A vacuum oven's door has a floating glass pane, 350 wide and 15 thick, held at its top and bottom edges. This part closes the holder on the chamber's side. It keeps the glass from falling inward when the door is open, and from creeping sideways. Two per oven, 800 a year.

Datum: middle of the glass's edge, on its chamber-side face; x along the edge, y away from the glass, z into the door.

- Holder: flat face at z -3, from y 4.5 to 26; M4 nuts at x 0 and ±100, y 15.
- Silicone edging, lapping 8 over the glass; the rib along its middle, at y -4, stands free to z -3.6 and is to be pressed down to z -3.
- Guide rods, 6 diameter, at x ±130, y 15; washers of 9 on them stop this part, with 30 N each.
- Push-in silicone bumpers, 6 across and 2 thick, for 3 mm holes: to stand 0.5 off the glass's ends, at mid-thickness.
- Chamber gasket: begins at y -12 over the middle.

The glass reaches 200 °C.

The strip clamps, stops and centres the glass, all at 200 °C. Polished 304 sheet of 1.5 mm, laser-cut and folded, does this without a coating that could flake.

Its flat is 34 mm wide, from y -8 to 26. The inner 8 mm cover the edging's full lap, press its rib down by 0.6 mm and still leave 4 mm to the gasket. Three 4.5 mm holes take the screws. The rods pass through 7 mm holes, whose 1 mm of play takes up scatter in studs and bends. The rods' washers are wider than these holes and stop the strip directly.

At each end a tab, 16 wide and 18 high, folds up beside the glass. Its inner face stands 2.5 mm from the glass, so a 2 mm bumper leaves the 0.5 mm wanted. The bumper's hole is 12 mm above the strip's outer face, level with the middle of the glass. The outer corners are cut off by 16 mm.

The model, in FreeCAD:

```python
"""Holder strip. Its outer face, toward the chamber, is z = 0 here, and lies at z -4.5 from the brief's datum; x and y are the same."""

import math

import FreeCAD as App
import Part
from FreeCAD import Vector

SHEET = 1.5
GLASS_W = 350
GLASS_H = 338
GLASS_T = 15
GLASS_LAP = 8
HOLDER_TOP = 195
HOLDER_PITCH = 100
EDGING_GAP = 3
TAB_W = 16
TAB_H = 18
TAB_PLAY = 0.5
PAD_T = 2
PAD_STEM = 3
ROD_Y = 130
ROD_Z = 184
ROD_GUIDE = 6
ROD_HOLE = ROD_GUIDE + 1  # takes up the scatter of welded studs, bends and glass
CLEAR = {3: 3.4, 4: 4.5, 5: 5.5, 6: 6.6, 8: 9}  # clearance holes

TAB_X = GLASS_W / 2 + TAB_PLAY + PAD_T


def flange(span, high, t):
    """A flange folded up along the y axis, its outer face on x = 0."""
    y = -span / 2
    c = math.sqrt(0.5)

    def at(x, z):
        return Vector(x, y, z)

    def bend(start, r, stop):
        middle = at(-2 * t + r * c, 2 * t - r * c)
        return Part.Arc(start, middle, stop).toShape()

    section = Part.Wire([
        Part.makeLine(at(-3 * t, 0), at(-2 * t, 0)),
        bend(at(-2 * t, 0), 2 * t, at(0, 2 * t)),
        Part.makeLine(at(0, 2 * t), at(0, high)),
        Part.makeLine(at(0, high), at(-t, high)),
        Part.makeLine(at(-t, high), at(-t, 2 * t)),
        bend(at(-t, 2 * t), t, at(-2 * t, t)),
        Part.makeLine(at(-2 * t, t), at(-3 * t, t)),
        Part.makeLine(at(-3 * t, t), at(-3 * t, 0)),
    ])
    return Part.Face(section).extrude(Vector(0, span, 0))


end = TAB_X - SHEET
top = HOLDER_TOP - GLASS_H / 2
outline = Part.makePolygon([
    Vector(0, -GLASS_LAP, 0),
    Vector(end - 10, -GLASS_LAP, 0),
    Vector(end - 10, -TAB_W, 0),
    Vector(end, -TAB_W, 0),
    Vector(end, top - TAB_W, 0),
    Vector(end - TAB_W, top, 0),
    Vector(0, top, 0),
    Vector(0, -GLASS_LAP, 0),
])
half = Part.Face(outline).extrude(Vector(0, 0, SHEET))
half = half.fuse(flange(TAB_W, TAB_H, SHEET).translated(Vector(TAB_X + SHEET, -TAB_W / 2, 0)))
strip = half.fuse(half.mirror(Vector(0, 0, 0), Vector(1, 0, 0))).removeSplitter()

# one bore through both tabs
reach = TAB_X + 2 * SHEET
pad_z = SHEET + EDGING_GAP + GLASS_T / 2
holes = [Part.makeCylinder(PAD_STEM / 2, 2 * reach, Vector(-reach, -TAB_W / 2, pad_z), Vector(1, 0, 0))]
for xs, d in (((-HOLDER_PITCH, 0, HOLDER_PITCH), CLEAR[4]), ((-ROD_Y, ROD_Y), ROD_HOLE)):
    for x in xs:
        holes.append(Part.makeCylinder(d / 2, 3 * SHEET, Vector(x, ROD_Z - GLASS_H / 2, -SHEET)))

result = strip.cut(holes)
Part.show(result)
```
